Inside a cargo drone's belly, a short member has to carry the release hook's 3,924 N to two bulkheads whose facing sides stand at x ±146 mm from the craft's centre. Through each bulkhead come three M8 screws, at y ±14 and 36 mm above the floor and at y 0 and 18 mm above it. The hook hangs below the floor and is held by four M8 screws from above, on the centre line at x ±40 and ±100. A fuel header begins 54 mm to one side. It is a single load path, so it should have a generous margin and no welds; 20 are made a year.

The load has only this one path, so I want solid metal with threads cut straight into it. The beam is milled from a 6061-T6 block, 292 x 50 x 50 mm, which fits exactly between the bulkheads.

A pocket from above leaves a channel with 4 mm walls and a 6 mm floor. It stays open at the top, so the hook's screws and a key can reach the floor. The ends are solid for 24 mm, enough for M8 threads 18 mm deep with metal behind the drill point.

As a central load on free ends, the moment is 3,924 x 292 / 4 = 286 N m. The channel's section modulus at its upper edge is about 4,740 mm³, so the stress is 60 MPa. A jerk that doubled the load would bring 120 MPa, less than half the alloy's yield.

The pocket's 10 mm corners suit a stout cutter and avoid a sharp notch beside the solid ends.

The model, in OpenSCAD:

```openscad
// Cargo beam.

$fn = 96;

INNER_X = 151;
BULK_T = 10;
BEAM_W = 50;
BEAM_H = 50;
BEAM_FLOOR = 6;
BEAM_WALL = 4;
BEAM_END = 24;
RELEASE_SCREW_X = [-100, -40, 40, 100];
BEAM_SCREWS = [[-14, 36], [14, 36], [0, 18]];
SCREW_D = 8;
PITCH = 1.25;
CLEAR = 9;
eps = 0.01;

BEAM_L = 2 * INNER_X - BULK_T;
BEAM_POCKET = [BEAM_L - 2 * BEAM_END, BEAM_W - 2 * BEAM_WALL];
POCKET_R = 10;

// A hole down from a face at z = 0, with z pointing out of the metal.
module hole(d, depth) {
    translate([0, 0, -depth])
        cylinder(d = d, h = depth + eps);
}

module blind_thread(d, pitch, depth) {
    hole(d, depth);
    hole(d - pitch, depth + 2 * pitch);
}

module rounded_rectangle(size, r) {
    offset(r = r)
        square([size[0] - 2 * r, size[1] - 2 * r], center = true);
}

module beam() {
    difference() {
        translate([-BEAM_L / 2, -BEAM_W / 2, 0])
            cube([BEAM_L, BEAM_W, BEAM_H]);

        translate([0, 0, BEAM_FLOOR])
            linear_extrude(height = BEAM_H)
                rounded_rectangle(BEAM_POCKET, POCKET_R);

        for (x = RELEASE_SCREW_X)
            translate([x, 0, BEAM_FLOOR])
                hole(CLEAR, BEAM_FLOOR + eps);

        for (a = [-1, 1], s = BEAM_SCREWS)
            translate([a * BEAM_L / 2, s[0], s[1]])
                rotate([0, a * 90, 0])
                    blind_thread(SCREW_D, PITCH, 18);
    }
}

beam();
```
